- Holds three wires where they enter a folding drone arm, so that folding doesn't pull on the plug behind.
- Seat: a round pocket, 21 mm across and 8 mm deep, ending in a shoulder with a 19 mm bore. The pull is toward the shoulder.
- Wires: silicone, in one straight row 4.4 mm off the pocket's axis. Two of 3.5 mm lie 3.6 mm to either side of the middle, with one of 1.6 mm between them.
- The wires already have plugs on both ends when this part goes on.
- Up to 45 °C, some damp. 800 a year.

Plugs on both ends mean the grip can't be threaded on, so it has to open. I cut it from 8 mm EPDM sheet on the laser: a disc with three holes and one slit, 0.25 mm wide, that runs through all three and out at the edge. The wires are laid in from the side.

The pocket does the clamping. The disc is 21.4 mm across in a 21 mm seat, so pushing it home closes the slit. The holes are 0.3 mm smaller than their wires, 3.2 and 1.3 mm, so the rubber bears on each of them.

When the arm folds, the disc is pulled against the shoulder, which is 1 mm wide all round. The thickness fills the pocket's depth.

The part in CadQuery (millimetres):

```python
"""Root grip."""

import cadquery as cq

REAR_Z = 266
SKIN = 1.6
BELLY_Z = 234
FLOOR_Z = BELLY_Z + SKIN
BELLY_POST = 14
LOWER_Z = FLOOR_Z + BELLY_POST
PDB_POST = 6
PDB_T = 2
PDB_Z = LOWER_Z + PDB_POST
XT60 = (16, 8)
XT60_PITCH = 7.2
POWER_D, SIGNAL_D = 3.5, 1.6  # silicone wire of 14 and of 24 AWG
LEAD = [(-XT60_PITCH / 2, POWER_D, "red silicone"), (0, SIGNAL_D, "white silicone"), (XT60_PITCH / 2, POWER_D, "black silicone")]  # an arm's wires: place in their row, size, finish
GRIP_SEAT_D, GRIP_T, GRIP_TIGHT, GRIP_SLIT = 21, 8, (0.4, 0.3), 0.25  # GRIP_TIGHT: in its seat, and on a wire
ROOT_ROW = REAR_Z - PDB_Z - PDB_T - XT60[1] / 2  # in line with a rear arm's plug
row = ROOT_ROW

grip = cq.Workplane("XY").circle((GRIP_SEAT_D + GRIP_TIGHT[0]) / 2).extrude(GRIP_T)
for across, d, _ in LEAD:
    grip = grip.cut(cq.Workplane("XY").moveTo(across, row).circle((d - GRIP_TIGHT[1]) / 2).extrude(GRIP_T))
grip = grip.cut(
    cq.Workplane("XY")
    .moveTo(LEAD[0][0], row)
    .rect(GRIP_SEAT_D, GRIP_SLIT, centered=(False, True))
    .extrude(GRIP_T)
)

result = grip
```
